Two of these close the gripper of a rescue robot on things up to 70 mm across, and must sit square on a 30 mm bar; four are needed a year. Each turns on a 5 mm screw from 15 degrees open to 23 degrees closed, with the two pivots 52.2 mm apart and 24.8 mm of width between the palm's walls, and is driven by a bronze wheel on the same pivot, 8 mm wide and up to 43.2 mm across its teeth, with a 3 mm dowel, 22 mm long, 12 mm from the axis. The contact lies about 73 mm from the pivot at most, takes 60 N, and is wrapped in 2 mm grip tape afterwards.

The finger must hold its wheel in the middle, or the grip would twist it on the pivot. So it is 24 mm wide with an 8.4 mm slot, and a 7.8 mm cheek on either side of the wheel. At 60 N the dowel carries 60 × 73 / 12 = 365 N, which is 365 / (2 × 6.8 × 3) = 8.9 MPa on the plastic, as the dowel reaches 6.8 mm into each cheek.

The blade bows outward, so that a thick object finds room behind the tips. At its root it is 10 mm thick: 60 × 58 / (24 × 10² / 6) = 8.7 MPa, well within PA12.

The pad is a shallow V, flat toward the tip and sloping toward the heel, which sits on a 30 mm bar at two places. The pivot hole is 5.25 mm for a free turn, and the dowel's is 3.3 mm to leave room for glue. A curved, slotted shape in fours suits powder printing.

The model, in FreeCAD:

```python
"""Finger."""

import math
import FreeCAD as App
import Part
from FreeCAD import Vector

PRINT_GAP = 0.4  # across a printed hole, for what slides in or is bonded with epoxy
GRIP_MODULE = 1
FINGER_TEETH = 40
GRIP_WORM_D = 12
FINGER_WHEEL_W = 8
FINGER_W = 24
FINGER_DOWEL = 12
FINGER_PAD = [(5, 73), (5, 65), (1.3, 57)]  # tip, bottom and heel of a shallow V, which stands square to a 30 mm bar


def wheel_diameter(module, d, teeth):
    """The pitch diameter of the wheel of a single-start worm."""
    helix = round(math.degrees(math.asin(module / d)), 2)
    return module * teeth / math.cos(math.radians(helix))


def blade(start):
    """The side of a finger's curved blade; X points away from the other finger, Y to the tip."""
    tip, bottom, heel = [Vector(x, y, 0) for x, y in FINGER_PAD]
    outer = Part.Arc(Vector(26, start, 0), Vector(24, 48, 0), Vector(13, 74, 0)).toShape()
    inner = Part.Arc(Vector(14, 46, 0), Vector(16.5, 31, 0), Vector(16, start, 0)).toShape()
    pad = [Vector(13, 74, 0), tip, bottom, heel, heel - Vector(0, 3, 0), Vector(14, 46, 0)]
    lines = [Part.LineSegment(a, b).toShape() for a, b in zip(pad, pad[1:])]
    base = Part.LineSegment(Vector(16, start, 0), Vector(26, start, 0)).toShape()
    return Part.Face(Part.Wire([outer] + lines + [inner, base]))


def make_finger():
    points = [(0, -10), (11, -14), (13, -30), (20, -30), (26, -6), (26, 15), (16, 15), (0, 10)]
    body = Part.Face(Part.makePolygon([Vector(x, y, 0) for x, y in points + points[:1]]))
    up = Vector(0, 0, FINGER_W)
    low = Vector(0, 0, -FINGER_W / 2)

    finger = body.extrude(up).translated(low)
    finger = finger.multiFuse([
        blade(15).extrude(up).translated(low),
        Part.makeCylinder(10.5, FINGER_W, low),
    ]).removeSplitter()
    finger = finger.cut(Part.makeCylinder(5.25 / 2, FINGER_W, low))
    finger = finger.cut(Part.makeCylinder(3.3 / 2, FINGER_W, low + Vector(FINGER_DOWEL, 0, 0)))

    # the slot for the wheel, with the cylinder's seam on the open side
    slot_w = FINGER_WHEEL_W + PRINT_GAP
    wheel_d = wheel_diameter(GRIP_MODULE, GRIP_WORM_D, FINGER_TEETH)
    slot = Part.makeCylinder(wheel_d / 2 + 2, slot_w, Vector(0, 0, -slot_w / 2))
    slot.rotate(Vector(0, 0, 0), Vector(0, 0, 1), 180)
    return finger.cut(slot).removeSplitter()


result = make_finger()
Part.show(result)
```
